To free a dividing head's spindle, this part is turned and lifts the worm, whose shaft it carries, off its wheel. Sizes are in mm; stations run sideways from the spindle's axis.

- Frame: bore 38, end face at 116. The bore's axis is 65.25 above the spindle's and 3.5 in front of the wheel's tooth middle.
- Wheel: outer radius 58.
- Worm: tip radius 10.25, meshing at 65.25 height; shaft 16, shoulder at 26, washer and nut at 146.
- Swing: 80° at most. A 5 mm pin at radius 21.75 runs in an arc slot in the frame's end face. With the worm in mesh it stands in front, 45° below the level of the bore's axis.
- Keeper: 7.8 thick, inner face at 94, reaching to 16.4 from the bore's axis.
- Lock pad presses at 110.
- Hand ring: bore 30, from 123, M6 set screw at 140; it carries a vernier that must run true to the shaft.
- Oil enters at 80.
- Thrust 710 N, both ways, from 40 N·m at the wheel's pitch radius of 56.25.
- 600 a year.

Turning a round sleeve with an off-centre bore lifts the worm with turned and bored fits. The offset is 3.5 mm, which sets the worm over the middle of the teeth. Over 80° it rises 3.5 × sin 80° = 3.45 mm, so its tips stand at 58.45 mm and clear the wheel by 0.45 mm. With 3 mm they would still touch.

I turn it from ductile iron, in which the oiled steel shaft can run directly. An outside groove and a 3 mm cross hole bring it oil.

The inner end tapers from 38 to 26 mm over 13 mm. A full-width end would hit the wheel; this leaves 1.5 mm of wall at the thinnest.

A 55 mm collar takes thrust inward on the frame's end face and holds the stop pin. A groove 8.5 mm wide bears on the keeper for thrust outward. The 30 mm stem is concentric with the bore, so the vernier runs true.

The model, in FreeCAD:

```python
"""Eccentric sleeve. Z is the station, along the axis of the frame's bore; with the worm in mesh, X points to the rear and Y up."""

import math

import FreeCAD as App
import Part
from FreeCAD import Vector

PLAY = 0.04
PRESS = 0.03
SHAFT_OILER_X = 80
OIL_WAY = 5
OIL_HOLE = 3
OIL_GROOVE_DEEP = 1
DOWEL_D = 5
BOSS_D = 55
BOSS_END = 116
SLEEVE_D = 38
OFFSET = 3.5
NOSE_D = 26
NOSE_AT = 26
NOSE_L = 13
COLLAR_T, STEM_D, STEM_END, STEM_FLAT = 7, 30, 146, 14
KEEPER_AT = 94
GROOVE_D = 32
GROOVE_W = 8.5
UNDERCUT_W = 2
UNDERCUT_DEEP = 0.5
STOP_R = 21.75
STOP_ANGLE = 225
SHAFT_D = 16
RING_AT = BOSS_END + COLLAR_T
RING_SCREW_Z = 17
RING_M = 6
CHAMFER = 0.5


def polar(r, angle):
    return r * math.cos(math.radians(angle)), r * math.sin(math.radians(angle))


def turned(*corners):
    """A turned piece about Z, from the corners (diameter, z) of its half section."""
    points = [Vector(d / 2, 0, z) for d, z in corners]
    face = Part.Face(Part.makePolygon(points + points[:1]))
    return face.revolve(Vector(0, 0, 0), Vector(0, 0, 1), 360)


def drilled(d, depth, place, direction=Vector(0, 0, -1)):
    return Part.makeCylinder(d / 2, depth, place, direction)


def groove(d, z, width):
    return turned((d, z), (d + 20, z), (d + 20, z + width), (d, z + width))


def sleeve_body():
    d = SLEEVE_D - PLAY
    return turned((0, NOSE_AT), (NOSE_D, NOSE_AT), (d, NOSE_AT + NOSE_L), (d, BOSS_END), (BOSS_D, BOSS_END),
                  (BOSS_D, RING_AT - CHAMFER), (BOSS_D - 2 * CHAMFER, RING_AT), (0, RING_AT))


def stem():
    d = STEM_D - PLAY
    return turned((0, RING_AT), (d, RING_AT), (d, STEM_END - CHAMFER), (d - 2 * CHAMFER, STEM_END), (0, STEM_END))


SLEEVE_GROOVES = {"groove for the keeper": (GROOVE_D, KEEPER_AT, GROOVE_W), "oil groove": (SLEEVE_D - 2 * OIL_GROOVE_DEEP, SHAFT_OILER_X - OIL_WAY / 2, OIL_WAY),
                  "undercut": (SLEEVE_D - 2 * UNDERCUT_DEEP, BOSS_END - UNDERCUT_W, UNDERCUT_W)}

sleeve = sleeve_body()
for size in SLEEVE_GROOVES.values():
    sleeve = sleeve.cut(groove(*size))
# leads the oil to the shaft
sleeve = sleeve.cut(drilled(OIL_HOLE, SLEEVE_D / 2, Vector(-SLEEVE_D / 2, 0, SHAFT_OILER_X), Vector(1, 0, 0)))
sleeve = sleeve.fuse(stem().translated(Vector(OFFSET, 0, 0)))
sleeve = sleeve.cut(drilled(SHAFT_D, STEM_END, Vector(OFFSET, 0, STEM_END)))
sleeve = sleeve.cut(drilled(DOWEL_D - PRESS, COLLAR_T, Vector(*polar(STOP_R, STOP_ANGLE), RING_AT)))
# flat for the set screw
flat_h = RING_M + 2
sleeve = sleeve.cut(Part.makeBox(5, STEM_D, flat_h, Vector(OFFSET - STEM_FLAT - 5, -STEM_D / 2, RING_AT + RING_SCREW_Z - flat_h / 2)))

result = sleeve.removeSplitter()
Part.show(result)
```
